- Job: stands at each front corner of a centrifuge, props the deck and carries the hook that pulls the lid down. One pattern serves both corners; one also carries the hook's gear motor, the other a lid switch.
- Datum: on the tray, under the lid's catch; x right, y to the rear, z up.
- Deck: underside at z 333.5, M5 screws from above at x ±22, y 0.
- Tray: two M5 threads for the foot's screws, at x ±20, y 35.
- Catch: 3 mm thick in x, 28 wide in y, centred on the datum, reaching down to z 304.
- Hook: swings in the plane y 0; its M6 pivot seats at y 14, z 288.
- Gear motor: behind, axis at z 258, boss of 12 mm, two M3 screws 14 above and below; 4.5 N m peak.
- Switches, M2 holes 9.5 apart: two centred at (20.1, 17.8) and (−26.7, −3.1) in x, z from the motor's axis, each tilted 17.5° from vertical; the lid switch upright at x 10.5, z 315.5.
- Room: x ±43, y −42 to 80.
- Hook, crank and switches are fitted from the front, the motor from behind.
- 400 a year.

The hook, its pivot, the motor and the switches all need one flat face just behind the hook. I make that face the web of a Z, folded from 3 mm S235 and zinc plated. The top flange runs forward over the hook to reach the deck screws, and the foot runs backward, so the front stays open for assembly.

The catch is 28 mm wide and reaches y 14, where the top bend would be in its way. A 14 mm slot therefore runs through the flange and the bend into the web, and ends 31 mm below the deck.

The motor's 4.5 N m on two screws 28 mm apart gives 160 N each. The crank's pin works 9 mm off the axis, so at mid-stroke its side thrust of 500 N adds 250 N each. The lower screw then takes 410 N, or 82 MPa, which is still light for M3. Their heads are countersunk so that the crank can pass close in front. A 12.5 mm hole takes the gearbox boss.

Both corners get all the holes. One laser program and one bending set-up then make every post, and none can be fitted on the wrong side. Clinch nuts take the deck screws, since nobody can hold a loose nut there.

CAD program (build123d, mm):

```python
"""Latch post. Stands on the main tray, under the catch; carries the deck and a hook, and on the right the latch's drive, on the left the lid switch."""

import math
from build123d import *

T1 = 1.52
T3 = 3.04
T5 = 4.76
BEND = {T1: 1.6, T3: 3.2, T5: 5}  # inside bend radius of each gauge
CLEAR = {2: 2.4, 3: 3.4, 4: 4.5, 5: 5.5, 6: 6.6, 8: 9, 12: 13.5}  # clearance holes
CLINCH = {5: 6.4, 6: 8.7}  # holes for self-clinching nuts
Z_DECK = 876
Z_MAIN = 541
Z_UNDER_DECK = Z_DECK - T1
POST_H = Z_UNDER_DECK - Z_MAIN
SWITCH_HOLES = 4.75
SWITCH_REACH = 9
SWITCH_CREST = 11
LATCH_POST_W = 64
LATCH_WEB = 14
DECK_SCREW = 22
HOOK_Z = 829
CRANK_DROP = 30
CRANK_R = 9
LOCK = math.degrees(math.asin(CRANK_R / CRANK_DROP))  # with the hook locked, the crank stands at right angles to the slot in the hook's tail, in which its pin runs
CAM_R = CRANK_R + 6.5
CRANK_MOTOR_HOLES = 14
LATCH_SWITCH_ANGLES = (LOCK, 180 - LOCK)
Z_LID_SWITCH = 845.5
DECK_SLOT = (12, 36)
DECK_SLOT_X = -3
LATCH_FEET = [(sx * 20, LATCH_WEB + 21) for sx in (-1, 1)]
ADD, CUT = Mode.ADD, Mode.SUBTRACT
X, Y, Z = Vector(1, 0, 0), Vector(0, 1, 0), Vector(0, 0, 1)


def facing(point, way=Z):
    """A place whose z points that way."""
    return Location(Plane(origin=point, x_dir=Y if abs(Vector(way).X) > 0.9 else X, z_dir=way))


def block(x0, x1, y0, y1, z0, z1, mode=ADD):
    with Locations((min(x0, x1), min(y0, y1), min(z0, z1))):
        Box(abs(x1 - x0), abs(y1 - y0), abs(z1 - z0), align=Align.MIN, mode=mode)


def rods(points, d, length, way=Z, mode=ADD):
    with Locations(*[facing(p, way) for p in points]):
        Cylinder(d / 2, length, align=(Align.CENTER, Align.CENTER, Align.MIN), mode=mode)


def holes(points, d, depth, way=Z):
    rods(points, d, depth, way, CUT)


def countersinks(points, thread, way):
    """Seats for ISO 10642 heads."""
    with Locations(*[facing(p, way) for p in points]):
        Cone(1.12 * thread, thread / 2, 0.62 * thread, align=(Align.CENTER, Align.CENTER, Align.MIN), mode=CUT)


def outline(points, plane=Plane.XY):
    """A polygon; a third number rounds that corner."""
    with BuildSketch(plane) as sketch:
        Polygon(*[p[:2] for p in points], align=None)
        for p in points:
            if len(p) > 2:
                fillet(sketch.vertices().sort_by_distance((p[0], p[1], 0))[0], p[2])
    return sketch.sketch


def flange(a, b, out, up, t, height, wider=0.0, angle=90):
    """Folds a flange from the edge a to b of the sheet's outer face. The sheet runs on toward out and folds toward up; wider closes a box's corners."""
    a, b, r = Vector(a), Vector(b), BEND[t]
    plane, along = Plane(origin=a, x_dir=out, z_dir=out.cross(up)), (b - a).normalized()
    on = lambda radius, deg: Vector(radius * math.sin(math.radians(deg)), r + t - radius * math.cos(math.radians(deg)))
    leg = Vector(math.cos(math.radians(angle)), math.sin(math.radians(angle))) * (height - r - t)
    with BuildSketch(plane) as corner:
        with BuildLine():
            ThreePointArc(on(r + t, 0), on(r + t, angle / 2), on(r + t, angle))
            Line(on(r + t, angle), on(r, angle))
            ThreePointArc(on(r, angle), on(r, angle / 2), on(r, 0))
            Line(on(r, 0), on(r + t, 0))
        make_face()
    extrude(corner.sketch, (b - a).length, dir=along)
    straight = [on(r + t, angle), on(r + t, angle) + leg, on(r, angle) + leg, on(r, angle)]
    extrude(outline([(p.X, p.Y) for p in straight], Plane(origin=a - along * wider, x_dir=out, z_dir=plane.z_dir)), (b - a).length + 2 * wider, dir=along)


ON_WEB = Location(Plane(Z * SWITCH_CREST, x_dir=-Z, z_dir=-Y))
LATCH_SWITCHES = [Rot(0, -a, 0) * Pos(CAM_R + SWITCH_REACH, 0, 0) * ON_WEB for a in LATCH_SWITCH_ANGLES]
LID_SWITCH = Pos(T3 / 2 + SWITCH_REACH, LATCH_WEB, Z_LID_SWITCH - Z_MAIN) * ON_WEB  # the catch trips it 5 above home, where the hook reaches it

k, half, crank = T3 + BEND[T3], LATCH_POST_W / 2, Vector(0, LATCH_WEB, HOOK_Z - CRANK_DROP - Z_MAIN)
with BuildPart() as part:
    block(-half, half, LATCH_WEB, LATCH_WEB + T3, k, POST_H - k)
    flange((-half, LATCH_WEB, k), (half, LATCH_WEB, k), -Z, Y, T3, 31)
    flange((-half, LATCH_WEB + T3, POST_H - k), (half, LATCH_WEB + T3, POST_H - k), Z, -Y, T3, 44)
    holes(LATCH_FEET, CLEAR[5], T3)
    holes([(d * DECK_SCREW, 0, POST_H) for d in (-1, 1)], CLINCH[5], T3, -Z)
    block(DECK_SLOT_X - DECK_SLOT[0] / 2 - 2, DECK_SLOT_X + DECK_SLOT[0] / 2, -DECK_SLOT[1] / 2, LATCH_WEB + T3, POST_H - 31, POST_H, CUT)  # runs through the bend
    holes([(0, LATCH_WEB, HOOK_Z - Z_MAIN)], CLEAR[6], T3, Y)
    holes([crank], 12.5, T3, Y)
    motor = [crank + Z * s * CRANK_MOTOR_HOLES for s in (-1, 1)]
    holes(motor, CLEAR[3], T3, Y)
    countersinks(motor, 3, Y)
    holes([(p * Pos(s * SWITCH_HOLES, 0, 0)).position for p in (*[Pos(crank) * q for q in LATCH_SWITCHES], LID_SWITCH) for s in (-1, 1)], 2, T3, Y)

result = part.part
```
